The motor of a robot's lift hangs on an upright steel bracket, 9.5 mm thick, between x = −97 and −87.5 and up to z = 140 above the floor. Design the support for the bracket's rear edge, at y = −165.75. A crank rod beside the bracket pushes with up to 12.4 kN and twists it, so this edge is driven sideways with about 5 kN, which must reach the frame's two walls at x = ±245. The base plate's top is at z = 33. The rod passes over at x = −166 to −145, down to z = 93, and lift levers sweep forward to y = −155.75 near both walls. One is needed for each of 300 robots a year.

The 5 kN acts along a line from wall to wall, so a flat plate standing in that line carries it in its own plane. Laser-cut S355 of 6.35 mm fits between the bracket's edge and the levers, with 3.6 mm left.

The plate spans all 490 mm and is welded to both walls, the base plate and the bracket. It is as tall as the bracket, 140 mm above the floor, only where they meet, so the whole edge can be welded. To the right it slopes down to z = 70 at the wall. To the left it drops to a waist at about z = 90, which lets the rod pass with some 3 mm to spare. The waist has an R40 fillet, because the load from the tall part turns the corner there.

Two tabs fit slots in the base plate. A 70 × 36 mm window is centred 15 mm right of the middle.

The part in OpenSCAD (millimetres):

```openscad
// Bracket rib. It carries the bracket's rear edge, and takes the rod's moment into both webs, the frame's walls.
//
// It is drawn lying flat: x is the robot's x, and y is the robot's z, the height above the floor.
// Its own z runs forward, from the face toward the levers at 0 to the face on the bracket's edge at 6.35.

$fn = 96;
eps = 0.01;

RIB = 4.76;
PLATE = 6.35;
BAR = 9.53;
FLOOR_Z = 33;  // top of the base plate
BASE_T = RIB;  // thickness of the base plate
WEB_X = 245;
TAB = [30, BASE_T - 0.5];
TABS = [-170, 120];  // places along the foot
WINDOW_CORNER = 25;
BRACKET_X = -97;
BRACKET_TOP = 140;
RIB_WAIST = [-140, 90];
RIB_WAIST_R = 40;
RIB_END = 70;
BRACKET_RIB_WINDOW = [15, 74, 70, 36];

LIFT_FACE_X = BRACKET_X + BAR;

// Round-cornered openings, each as centre and size.
module windows(rows) {
    for (row = rows) {
        w = row[2];
        h = row[3];
        r = min(WINDOW_CORNER, 0.4 * h, 0.4 * w);
        translate([row[0], row[1]])
            offset(r = r)
                square([w - 2 * r, h - 2 * r], center = true);
    }
}

// The tabs under an upright's foot.
module tabs(places) {
    for (x = places)
        translate([x - TAB[0] / 2, FLOOR_Z - TAB[1]])
            square([TAB[0], TAB[1] + eps]);
}

// The rib's outline, with its waist, the only inner corner, rounded.
module outline() {
    offset(r = -RIB_WAIST_R)
        offset(delta = RIB_WAIST_R)
            polygon([
                [-WEB_X, FLOOR_Z],
                [WEB_X, FLOOR_Z],
                [WEB_X, RIB_END],
                [LIFT_FACE_X + 15, BRACKET_TOP],
                [BRACKET_X, BRACKET_TOP],
                RIB_WAIST,
                [-WEB_X, RIB_END]
            ]);
}

linear_extrude(height = PLATE)
    difference() {
        union() {
            outline();
            tabs(TABS);
        }
        windows([BRACKET_RIB_WINDOW]);
    }
```
